- The fixed pole of a breaker's trip magnet: it attracts a moving core of 5.1 mm diameter and stops its stroke.
- Datum: upper face of the frame's lower arm; up positive. The arm is 1.2 mm of steel with a 3.6 mm hole, and 1 mm is free beneath it.
- The part must stay tight in the arm through thousands of shocks and pass on the magnetic flux.
- A plastic tube slips over it, 5.6 mm in bore and narrowing to 5.5 mm at a height of 7 mm.
- A 1.6 mm plastic striker runs through its middle. The striker's 3.8 mm collar rests at 10.2 mm and must be stopped after 3.2 mm.
- A spring, 2.7 mm outside, holds the collar up. It is 7.4 mm long at rest and 2.2 mm when solid.
- 1,000,000 a year.

Stopping the collar after 3.2 mm puts the pole's face at 7 mm. The spring needs 7.4 mm below the collar at rest, so its seat lies at 2.8 mm, at the bottom of a 3 mm bore. At full stroke 4.2 mm remain for it. It disappears into the pole without going solid, and the collar lands on iron.

Soft C10C steel conducts flux well and can be cold-headed from wire without chips. The 3.5 mm spigot goes through the arm and is staked over to 4.4 mm. The head stands out only 0.4 mm, and the shoulder sits flat on the frame, where the flux passes.

The body is 5.5 mm at the foot, which centres the tube, and 5.4 mm above, where the tube narrows. A 1.8 mm hole guides the striker. Zinc plating keeps off rust.

CAD program (FreeCAD, mm):

```python
"""Fixed core."""

import FreeCAD as App
import Part
from FreeCAD import Vector

PLAY = 0.1
STRIP_T = 1.2
CORE_D = 5.5
SPIGOT_D = 3.5
POLE_SEAT = 2.8
POLE_L = 7
STROKE = 3.2
STRIKER_D = 1.6
CORE_SPRING = dict(wire=0.2, outer=2.7, active_coils=9, free_length=12.4, fitted_length=7.4)  # holds up the striker's collar


def pole_section(tail):
    """The half section of the fixed core, with the corners of its spigot's end."""
    seat, r, guide = POLE_L + STROKE - CORE_SPRING["fitted_length"], CORE_D / 2, STRIKER_D / 2 + PLAY
    return [(guide, tail[0][1]), *tail, (SPIGOT_D / 2, 0), (r, 0), (r, POLE_SEAT), (r - 0.05, POLE_SEAT + 0.5), (r - 0.05, POLE_L),
            (1.5, POLE_L), (1.5, seat), (guide, seat)]


profile = pole_section([(2.2, -STRIP_T - 0.4), (2.2, -STRIP_T), (SPIGOT_D / 2, -STRIP_T)])

points = [Vector(x, 0, z) for x, z in profile]
face = Part.Face(Part.makePolygon(points + points[:1]))

result = face.revolve(Vector(0, 0, 0), Vector(0, 0, 1), 360)
Part.show(result)
```
